A drone's nose light needs a lens that carries light from a lamp on a circuit board out to the nose skin.

Measured along the lens axis from the board's front face:
- a sleeve of 4.4 mm bore and 6.3 mm outside diameter begins 1.0 mm ahead;
- the sleeve opens into a dish, whose floor is about 5 mm ahead;
- the nose skin passes 6.8 mm ahead, and the lens should end about level with it.

The lamp is soldered to the board on the axis and must not be touched. The lens goes in from the board's side, before the board is screwed on, and must not fall out forwards or rattle back. It meets sun, grass and knocks. Two per aircraft make 120,000 a year.

The gap between sleeve and board can hold the lens by itself, so a flange 5.6 mm across and 1.0 mm thick fills it. It bears on the sleeve's end, and the board closes it in.

Polycarbonate passes the light and stands knocks; it must be a UV-stabilised grade, as the plain one yellows in the sun. Injection moulding suits 120,000 small round parts. The barrel is 4.2 mm across, 0.1 mm clear of the sleeve all round, and narrows slightly towards the tip to leave the mould. At 6.6 mm long it ends level with the nose skin, with a 1.6 mm radius round its tip.

A blind bore of 2.1 mm from behind makes room for the lamp. The flange lies flat on the board round it, and the lens can shift 0.1 mm in its sleeve. The board has 0.1 mm of play at each of its two screws, which stand 12 mm apart with the lamp 12 mm beyond the nearer one, so it can turn and shift the lamp 0.3 mm. Lamp and solder must therefore keep within a circle of 2.1 - 2 x 0.4 = 1.3 mm. A lamp of 1.0 x 0.5 mm does if its pads and solder cover no more than 1.2 x 0.5 mm in all; one of 1.6 x 0.8 mm, 1.8 mm from corner to corner, does not. The bore also leaves a wall of about 1 mm and a 1.4 mm front, where a solid rod would cool slowly and sink.

The model, in build123d:

```python
"""Nose lens."""

from build123d import *

THIN = 1.0
LENS_D, LENS_BORE, LENS_FLANGE, LENS_LONG = 4.2, 2.1, 5.6, 6.6


def outline(corners, inset=0.0):
    """A sketch through corners (x, y) or (x, y, radius), drawn in by inset."""
    with BuildSketch() as sketch:
        Polygon(*(c[:2] for c in corners), align=None)
        for x, y, r in (c for c in corners if len(c) > 2 and c[2]):
            fillet(sketch.vertices().sort_by_distance((x, y, 0))[0], r)
        if inset:
            offset(amount=-inset, kind=Kind.INTERSECTION)
    return sketch.sketch


def turned(points):
    """A sketch through points (radius, z), to revolve about z."""
    return Plane.XZ * outline(points)


with BuildPart() as part:
    revolve(turned([(LENS_BORE / 2, 0), (LENS_FLANGE / 2, 0), (LENS_FLANGE / 2, THIN), (LENS_D / 2, THIN), (LENS_D / 2 - 0.06, LENS_LONG, 1.6), (0, LENS_LONG),
                    (0, LENS_LONG - 1.4), (LENS_BORE / 2 - 0.06, LENS_LONG - 1.4, 0.5)]))

result = part.part
```
